- Where a laboratory instrument's deck butts against its rear wall, a long joint is left. This part covers it, so that spills and cleaning liquid do not run straight in.
- Datum: the deck's top face is z = 0, the wall's front face y = 0, the instrument's centre x = 0.
- The deck and wall meet at a right angle. Side frames close the space at x = ±580.
- The wall offers two M4 threads at x = ±450, z = 30.
- Shallow pockets in the wall begin at z = 55.
- There is no load beyond a hand with a cloth.
- It is wiped with 70% ethanol, at 15 to 32 °C.
- 150 instruments a year, one strip in each.

A straight joint needs only a straight cover. The strip is 6063-T6 flat bar, 50 × 6 mm, sawn to 1,158 mm, drilled and black anodised. Ethanol does not attack it, and a plain bar has no folds in which liquid could stay.

It stands on the deck with its back against the wall, so its 6 mm thickness covers the joint. It is not a seal; a puddle left standing could still creep under it.

The length leaves 1 mm at each end, so the strip can be put in between the side frames without scraping them. The top edge stays 5 mm below the wall's pockets and so lies on flat wall all along.

Two 4.5 mm holes take the M4 screws. They are 900 mm apart, so the strip itself must keep straight between them. A 3 mm bar would bend (6 / 3)³ = 8 times as far when a cloth catches its edge.

The model, in CadQuery:

```python
"""Splash strip. Here the deck's top face is z = 285, not z = 0; x and y are as in the brief."""

import cadquery as cq

FRAME_X = 580
DECK_Z = 285
CLEAR = {3: 3.4, 4: 4.5, 5: 5.5, 6: 6.6}

SPLASH_SCREWS = [(-450, 315), (450, 315)]

result = (
    cq.Workplane("XZ")
    .moveTo(0, DECK_Z + 50 / 2)
    .rect(2 * (FRAME_X - 1), 50)
    .extrude(6)
    .pushPoints(SPLASH_SCREWS)
    .circle(CLEAR[4] / 2)
    .cutBlind(6)
)
```
